A single post holds up the rear of a nylon canopy on a small quadcopter. Its foot, the datum, stands on a plate from which an M2 screw projects 5.4 mm; its top is 20 mm up, under a nylon floor 3.5 mm thick through which an M2 x 8 screw comes down. A sleeve 8 mm high with a 4.1 mm bore surrounds the top part and must be supported from below, its upper end at 18.3 mm. No driver can reach the upper screw, so its head is held while the post is turned by hand to 0.05 N m. Crash knocks on the canopy reach 20 N. The post stays in view, gets damp, and is needed 500 times a year.

A round part with a thread in each end is natural lathe work, and aluminium 6061-T6 keeps it light. Threads cut straight into a nylon pillar would wear with each service.

Bar of 5 mm diameter serves as drawn. Above 10.3 mm it is turned down to 4 mm, which makes the shoulder for the sleeve: 10.3 + 8 = 18.3 mm. The neck still has 1 mm of wall round an M2 thread.

Each thread is 6.5 mm deep, in a bore drilled 8 mm deep. The screws enter 5.4 mm and 4.5 mm, so neither bottoms, and 4 mm of solid metal remains between the bores.

The lower part has a diamond knurl, because fingers must tighten it. At 5 mm across, 0.05 N m takes a turning force of 10 N on each side. Black anodising protects it from damp.

The part in build123d (millimetres):

```python
"""Rear post."""

import math
from build123d import *

M2 = 2
M2_CLEAR = 2.2
POST_D, POST_CHAMFER = 5, 0.3
POST_H, POST_THREAD, POST_BORE, TAP_DRILL = 20, 6.5, 8, 1.6
KNURL_TEETH, KNURL_ROWS, KNURL_ANGLE, KNURL_DEPTH, KNURL_LAND = 14, 9, 30, 0.2, 0.15  # diamond knurl, points indented
NECK_D, NECK_Z = 4, 10.3  # above the knurl it is turned down; the sleeve stands on that shoulder

with BuildPart() as post:
    Cylinder(POST_D / 2, NECK_Z, align=(Align.CENTER, Align.CENTER, Align.MIN))
    Cylinder(NECK_D / 2, POST_H, align=(Align.CENTER, Align.CENTER, Align.MIN))
    ends = post.edges().filter_by(GeomType.CIRCLE).sort_by(Axis.Z)
    chamfer([ends[0], ends[-1]], POST_CHAMFER)
    # Knurl: rows of diamond dents, each row half a pitch on from the last
    pitch, slope = math.pi * POST_D / KNURL_TEETH, math.tan(math.radians(KNURL_ANGLE))
    half = (pitch - KNURL_LAND) / 2
    with BuildPart(mode=Mode.PRIVATE) as dent:
        with BuildSketch(Plane.YZ.offset(POST_D / 2)) as mouth:
            Polygon((half, 0), (0, half / slope), (-half, 0), (0, -half / slope), align=None)
        loft([mouth.sketch, Vertex(POST_D / 2 - KNURL_DEPTH, 0, 0)])
    rows = [Location((0, 0, NECK_Z / 2 + (k - (KNURL_ROWS - 1) / 2) * pitch / 2 / slope), k * 180 / KNURL_TEETH) for k in range(KNURL_ROWS)]
    with Locations(*rows), PolarLocations(0, KNURL_TEETH):
        add(dent.part, mode=Mode.SUBTRACT)
    with Locations(Plane.XY.offset(POST_H), Plane.YX):
        CounterSinkHole(M2 / 2, M2_CLEAR / 2, POST_THREAD, counter_sink_angle=90)
        Hole(TAP_DRILL / 2, POST_BORE)

result = post.part
```
